Pierce a steel can of about 0.2 mm wall, again and again, and lead its contents out: that is this part's whole job.

It is pressed into a brass stem. Measured from the bottom of the seat, the seat is 5 mm H8 and 5 mm deep, with a 4 mm bore behind it, so a narrow shoulder is left to push against. A rubber gasket, 14.5 mm long and bored 3.6 mm, sits round the needle on the stem's face. The can pushes the gasket back by at least 3 mm, and nothing may flow until it has met the rubber. At the rear a loose 3.5 mm rubber ball must seal against backflow of 2.25 MPa.

Thrust is up to 430 N along the axis. Quantity: 100,000 a year, fitted with a small press.

An opening at the tip would vent before the rubber touches, so the point is solid and the 2 mm bore leaves through two 1.5 mm side ports. Their front edges are level with the gasket's free end, and the 3 mm of push-back uncovers them fully.

The point stands 4 mm ahead of the gasket. Its 60° cone is 3.3 mm long, so the full 4 mm spike already fills the hole when the rubber arrives. At the ports, its weakest section, the bored spike carries 430 / 6.3 = 68 MPa.

I use 420 stainless, cold headed, drilled and then hardened to keep its point; plug and point are ground last. The plug is 5.04 mm, tight anywhere in the H8 seat, with a slight lead. The step from plug to spike gives a hollow punch something to press on. In the plug's end, a 90° cone opening to 3.4 mm seats the ball.

CAD program (CadQuery, mm):

```python
"""Needle. Origin at the plug's end, the point toward -X."""

import math
import cadquery as cq

SEAT_D = 5
SEAT_L = 5
NEEDLE_D, NEEDLE_BORE, NEEDLE_PROUD, POINT_ANGLE, POINT_D, PORT_D = 4, 2, 4, 60, 0.2, 1.5
NEEDLE_PRESS, NEEDLE_LEAD = 0.04, (0.15, 0.5)  # tight in any H8 seat; a hollow punch presses it in by the plug's step
BALL_SINK = 3.4
GASKET_L = 14.5
NEEDLE_L, PORT_AT = SEAT_L + GASKET_L + NEEDLE_PROUD, SEAT_L + GASKET_L - PORT_D / 2
BORE_L = PORT_AT + NEEDLE_BORE / 2


def needle_profile():
    """(x, r) from the plug's end to the point."""
    plug, spike = (SEAT_D + NEEDLE_PRESS) / 2, NEEDLE_D / 2
    return [(0, plug - NEEDLE_LEAD[0]), (-NEEDLE_LEAD[1], plug), (-SEAT_L, plug), (-SEAT_L, spike),
            ((spike - POINT_D / 2) / math.tan(math.radians(POINT_ANGLE / 2)) - NEEDLE_L, spike), (-NEEDLE_L, POINT_D / 2)]


bore, sink = NEEDLE_BORE / 2, BALL_SINK / 2
needle = (
    cq.Workplane("XY")
    .polyline([*needle_profile(), (-NEEDLE_L, 0), (-BORE_L - 0.3 * NEEDLE_BORE, 0), (-BORE_L, bore), (bore - sink, bore), (0, sink)])
    .close()
    .revolve(360, (0, 0, 0), (1, 0, 0))
)
port = cq.Workplane("XY").center(-PORT_AT, 0).circle(PORT_D / 2).extrude(NEEDLE_D, both=True)

result = needle.cut(port)
```
